The output shaft of a right-angle gearbox is hollow, so that a stub shaft can be clamped in it and exchanged. We need 6,000 a year. Heights in mm along its axis, z = 0 at the gearbox's centre.

- Ball bearings, bore 30, at z 22 to 35 and -35 to -22; they are pressed on from the ends.
- Lip seals for a 30 shaft at z 38 to 45 and -45 to -38.
- Bevel wheel, bore 32, at z -19 to -1, pressed on from below, with a key 6 x 6 x 16 centred at -10.5, 3.5 deep in the shaft. A loose spacer ring, bore 30.2, at z -22 to -19, stops the lower bearing against the wheel.
- Stub shaft 20 h6 from above; its collar, 23.5 x 1.5, ends at z = 50. Under it sits a bush 24 outside, z 33.5 to 48.5.
- Shrink disc, bore 24, at z -73 to -53.5, clamps the stub.
- 45 N m, and 2 kN sideways at z = 63. Speed 358 rpm.

Two seals, two bearings, a pressed wheel and a clamp all want different surfaces on one tube. I turn it from C45 bar, induction-harden it from one seal's track to the other, and grind the seats.

A 36 mm collar from z = -1 to 22 stops the wheel below and the upper bearing above. The seal tracks are 29.9 mm, so the bearings pass them without touching. The wheel's seat starts with a slip fit, which lets the key enter before the press bites.

Under the shrink disc the wall is only 2 mm, so that it closes on the stub. Just above the grip it is 1.75 mm, and 45 N m shears it with 45,000 / 1,270 = 35 MPa. The bore is 20 mm only in that grip; above it is relieved to 20.5, so the stub slides through by hand. If the tube alone carried the side load, it would see 59,500 / 1,565 = 38 MPa where the bush's seat begins.

CAD program (FreeCAD, mm):

```python
"""Hollow shaft."""

import FreeCAD as App
import Part
from FreeCAD import Vector

LEAD_IN = 0.5
BEARING_FIT = 0.01
SEAT_FIT = 0.02
WHEEL_FIT = 0.04
SLIP = 0.03
TRACK = 0.1      # a seal's track (h11) is this much thinner than the seat beside it, so that the bearing passes without touching
OUTPUT_BEARING, OUTPUT_BEARING_Z = (30, 55, 13), 22      # 6006: bore, outside, width
SHIM = 0.5      # the middle size of the shim pack beyond each ball bearing, chosen in steps of 0.05; the bearing's seat runs on to its outer face
OUTPUT_CLIP_Z = OUTPUT_BEARING_Z + OUTPUT_BEARING[2] + SHIM
HOLLOW_END, HOLLOW_BORE = 50, 20
HOLLOW_RELIEF, BUSH, STUB_COLLAR = 20.5, (20, 24, 15), (23.5, 1.5)      # the bore between its two seats; ISO 4379 bush; diameter and height
BUSH_Z = HOLLOW_END - STUB_COLLAR[1] - BUSH[2]
COLLAR_D = 36
WHEEL_SEAT = 32
WHEEL_HUB = (-19, -1)
WHEEL_KEY, WHEEL_KEY_Z = (6, 16, 3.5), -10.5      # DIN 6885 A: width and height, length, depth in the shaft
WHEEL_PILOT = 5.5      # the seat begins with a slip fit, so that the key is 2 in its keyway before the press bites
DISC_SEAT = 24
DISC_FLANGE = (-61.5, -53.5)
DISC_RING = (-73, -62.5)


def section(corners):
    """Half a section through the z axis, from corners (radius, z)."""
    points = [Vector(radius, 0, z) for radius, z in corners]
    return Part.Face(Part.makePolygon(points + points[:1]))


def key_outline(key, tight=SEAT_FIT):
    """A keyway, or with no interference its key."""
    radius = (key[0] - tight) / 2
    end = key[1] / 2
    straight = end - radius
    a, b = Vector(0, radius, -straight), Vector(0, radius, straight)
    c, d = Vector(0, -radius, straight), Vector(0, -radius, -straight)
    return Part.Face(Part.Wire([
        Part.LineSegment(a, b).toShape(),
        Part.Arc(b, Vector(0, 0, end), c).toShape(),
        Part.LineSegment(c, d).toShape(),
        Part.Arc(d, Vector(0, 0, -end), a).toShape(),
    ]))


def keyway_floor(key, shaft, middle):
    """The floor of a keyway on the +x side of a shaft along z."""
    return Vector(shaft / 2 - key[2], 0, middle)


def hollow_shaft_profile():
    """The outside from the upper end down, then the bore: 20 H6 under the shrink disc, relieved above it, and the seat of the bush."""
    journal, track, collar = (OUTPUT_BEARING[0] + BEARING_FIT) / 2, (OUTPUT_BEARING[0] - TRACK) / 2, COLLAR_D / 2
    seat, pilot, bore, relief, mouth = (WHEEL_SEAT + WHEEL_FIT) / 2, (WHEEL_SEAT - SLIP) / 2, HOLLOW_BORE / 2, HOLLOW_RELIEF / 2, BUSH[1] / 2
    (low, high), top, end, thin, step, grip = WHEEL_HUB, HOLLOW_END, DISC_RING[0], DISC_SEAT / 2, OUTPUT_CLIP_Z, DISC_FLANGE[1] + 1.5
    return [(mouth + LEAD_IN, top), (track - 1.2, top), (track, top - 2), (track, step + 0.5), (journal, step), (journal, OUTPUT_BEARING_Z + 2), (journal - 0.3, OUTPUT_BEARING_Z + 2),
            (journal - 0.3, OUTPUT_BEARING_Z), (collar, OUTPUT_BEARING_Z), (collar, high), (seat - 0.3, high), (seat - 0.3, high - 2), (seat, high - 2),
            (seat, low + WHEEL_PILOT + 0.5), (pilot, low + WHEEL_PILOT), (pilot, low + 2), (journal, low + 0.5), (journal, -step), (track, -step - 0.5),
            (track, 2 - top), (track - 1.2, -top), (thin, -top), (thin, end + LEAD_IN), (thin - LEAD_IN, end),
            (bore + LEAD_IN, end), (bore, end + LEAD_IN), (bore, grip - 0.1), (relief, grip), (relief, BUSH_Z), (mouth, BUSH_Z), (mouth, top - LEAD_IN)]


shaft = section(hollow_shaft_profile()).revolve(Vector(0, 0, 0), Vector(0, 0, 1), 360)
keyway = key_outline(WHEEL_KEY).translated(keyway_floor(WHEEL_KEY, WHEEL_SEAT, WHEEL_KEY_Z)).extrude(Vector(WHEEL_KEY[0], 0, 0))

result = shaft.cut(keyway)
Part.show(result)
```
